On the flat right side of a drilling machine's head, this part houses a hand-turned worm and its wheel on the quill's feed shaft; 300 are needed a year. Measured from that side and the shaft's axis, the wheel is 84 mm across its teeth at 23 to 39 mm out, its 71.9 mm neck carries on outward, and an 84 mm dial turns from 61 mm out and creeps inward about 2 mm as a clutch wears. The worm, 24 mm thick, lies level 50 mm above the axis and 31 mm out, with a 12 mm journal ending 50 mm behind the axis, and two 6202 bearings at 34 to 45 and 73 to 84 mm in front of it, between them a spacer grooved at 56 mm; it thrusts with 2.5 kN either way, its own dial begins at 88.2 mm, and it needs grease.

Wheel and worm need one rigid housing that keeps them 50 mm apart. It is sand-cast in iron, since 300 a year pay for a pattern.

The back is open, so the wheel goes in before the box is screwed to the head. Its chamber is 88 mm wide and 48 mm deep, which leaves 2 mm round the teeth. The 12 mm outer wall closes round the wheel's neck with a 72 mm hole, and a recess 86 mm wide and 2 mm deep in its face lets the dial follow the clutch's wear.

A boss runs forward to 88 mm for the bearings, and a blind 12 mm hole behind carries the worm's other end. An M10 hole at 56 mm takes a set screw that stands in the spacer's groove and holds the 2.5 kN both ways.

Three M6 screws fix the box, and an M6 hole on top takes a grease nipple.

The model, in FreeCAD:

```python
"""Worm box.

The origin is the shaft's axis at the head's side. z (UP) points out from that side, y (LEFT) points up on the machine, and x to the rear.
"""

import math

import FreeCAD as App
import Part
from FreeCAD import Vector

SEAT = 0.01  # interference on both seats of a ball bearing
MODULE = 2
CLEAR = {6: 6.6}  # clearance holes
COUNTERBORE = {6: 11}
BEARINGS = {6202: (15, 35, 11)}
INDEX_DOT = 2
DRAFT, CAST_RADIUS, BLEND, STOCK, SMALL_STOCK = 1, 5, 2.5, 5, 3  # sand castings; machining stock on large and on small ones
WORM_D = 20
WORM_WHEEL_TEETH = 40
WORM_BOX_R, WORM_BOX_TOP, WORM_BOX_DEPTH, WORM_BOX_FLANGE = 60, 83, 60, 10
WORM_BOX_SCREWS = [(-21, 91), (44, 91), (-66, -30)]
FINE_Y, FINE_Z, FINE_BOSS, SPACER_SCREW = (WORM_D + MODULE * WORM_WHEEL_TEETH) / 2, 31, 88, 56
WORM_SPACER = (45, 73)
QUILL_DIAL_D = 84
CONE = (36, 14, 7)
DIAL_RECESS = (86, 2)
UP = Vector(0, 0, 1)
FRONT = Vector(-1, 0, 0)
LEFT = Vector(0, 1, 0)
SLOPE = math.tan(math.radians(DRAFT))

FINE_AXIS = Vector(0, FINE_Y, FINE_Z)
WORM_BOX_NIPPLE = Vector(0, WORM_BOX_TOP - SLOPE * FINE_Z, FINE_Z)
WORM_BOX_INDEXES = [
    (Vector(-QUILL_DIAL_D / 2 - 3, 0, WORM_BOX_DEPTH), UP),
    (Vector(3 - FINE_BOSS, FINE_Y + 25, FINE_Z), LEFT),
]


def disc(diameter, start, end, origin=Vector(0, 0, 0), axis=UP):
    return Part.makeCylinder(diameter / 2, end - start, origin + axis * start, axis)


def outline(corners):
    """A closed wire from (point, radius) corners."""
    arcs, ends = [], []
    for i, (point, radius) in enumerate(corners):
        if not radius:
            ends.append((point, point))
            continue
        back = (corners[i - 1][0] - point).normalize()
        ahead = (corners[(i + 1) % len(corners)][0] - point).normalize()
        half = back.getAngle(ahead) / 2
        reach = radius / math.tan(half)
        first, last = point + back * reach, point + ahead * reach
        middle = point + (back + ahead).normalize() * (radius / math.sin(half) - radius)
        arcs.append((i, Part.Arc(first, middle, last).toShape()))
        ends.append((first, last))
    arcs = dict(arcs)
    edges = []
    for i in range(len(corners)):
        if i in arcs:
            edges.append(arcs[i])
        edges.append(Part.LineSegment(ends[i][1], ends[(i + 1) % len(corners)][0]).toShape())
    return Part.Wire(edges)


def drafted(x, y, start, end, radii):
    """A block between limits that narrows outward, along z, by the draft."""
    wires = []
    for z in (start, end):
        d = SLOPE * (z - start)
        points = [(x[0] + d, y[0] + d), (x[1] - d, y[0] + d), (x[1] - d, y[1] - d), (x[0] + d, y[1] - d)]
        wires.append(outline([(Vector(u, v, z), r - d) for (u, v), r in zip(points, radii)]))
    return Part.makeLoft(wires, True, True)


def touches(edge, piece):
    """Whether the middle of an edge lies on the surface of a piece."""
    middle = Part.Vertex(edge.valueAt((edge.FirstParameter + edge.LastParameter) / 2))
    return piece.Shells[0].distToShape(middle)[0] < 1e-3


def index_dot(origin, axis):
    """A drilled point against which a dial is read."""
    tip = Part.makeCone(0, INDEX_DOT / 2, 0.6, origin - axis * 1.6, axis)
    return tip.fuse(disc(INDEX_DOT, -1, 1, origin, axis))


def worm_box_outside():
    """Parted at the face toward the head."""
    r, (ear_x, ear_y) = WORM_BOX_R, WORM_BOX_SCREWS[2]
    main = drafted((-r, r), (-r, WORM_BOX_TOP), -SMALL_STOCK, WORM_BOX_DEPTH, (r - 1, r - 1, CAST_RADIUS, CAST_RADIUS))
    main = main.makeFillet(3, [e for e in main.Edges if e.CenterOfMass.z > WORM_BOX_DEPTH - 0.01])
    flange = drafted((-40, r - 1), (WORM_BOX_TOP - 20, WORM_BOX_TOP + 20), -SMALL_STOCK, WORM_BOX_FLANGE, [CAST_RADIUS] * 4)
    ear = drafted((ear_x - 10, -30), (ear_y - 11, ear_y + 11), -SMALL_STOCK, WORM_BOX_FLANGE, [8] * 4)
    x = -FINE_BOSS - STOCK
    boss = Part.Face(outline([
        (Vector(x, FINE_Y + 25.5, -SMALL_STOCK), 0),
        (Vector(x, FINE_Y + 24.5, FINE_Z + 25), 24),
        (Vector(x, FINE_Y - 24.5, FINE_Z + 25), 24),
        (Vector(x, FINE_Y - 25.5, -SMALL_STOCK), 0),
    ])).extrude(Vector(-x, 0, 0))
    pieces = [flange, ear, boss]
    body = main.multiFuse(pieces).removeSplitter()
    # The sharp edges that would be inside corners of a casting
    creases = [e for e in body.Edges if touches(e, main) and any(touches(e, piece) for piece in pieces)]
    return body.makeFillet(BLEND, creases)


box = worm_box_outside().common(
    Part.makeBox(2 * FINE_BOSS, 4 * WORM_BOX_TOP, WORM_BOX_DEPTH, Vector(-FINE_BOSS, -2 * WORM_BOX_TOP, 0))
)

seat = WORM_SPACER[0] - BEARINGS[6202][2]
cuts = [
    disc(12, -52, -34, FINE_AXIS, FRONT),
    disc(26, -34, seat, FINE_AXIS, FRONT),
    disc(BEARINGS[6202][1] - SEAT, seat, FINE_BOSS, FINE_AXIS, FRONT),
    disc(88, 0, WORM_BOX_DEPTH - 12),
    disc(2 * CONE[0], WORM_BOX_DEPTH - 12, WORM_BOX_DEPTH - DIAL_RECESS[1]),
    disc(DIAL_RECESS[0], WORM_BOX_DEPTH - DIAL_RECESS[1], WORM_BOX_DEPTH),
]
for x, y in WORM_BOX_SCREWS:
    cuts.append(disc(CLEAR[6], 0, 5, Vector(x, y, 0)))
    cuts.append(disc(COUNTERBORE[6], 5, WORM_BOX_FLANGE, Vector(x, y, 0)))
cuts.append(disc(10, FINE_Z, WORM_BOX_DEPTH, Vector(-SPACER_SCREW, FINE_Y, 0)))
cuts.append(disc(6, -24, 1, WORM_BOX_NIPPLE, LEFT))
cuts += [index_dot(origin, axis) for origin, axis in WORM_BOX_INDEXES]
for tool in cuts:
    box = box.cut(tool)

result = box.removeSplitter()
Part.show(result)
```
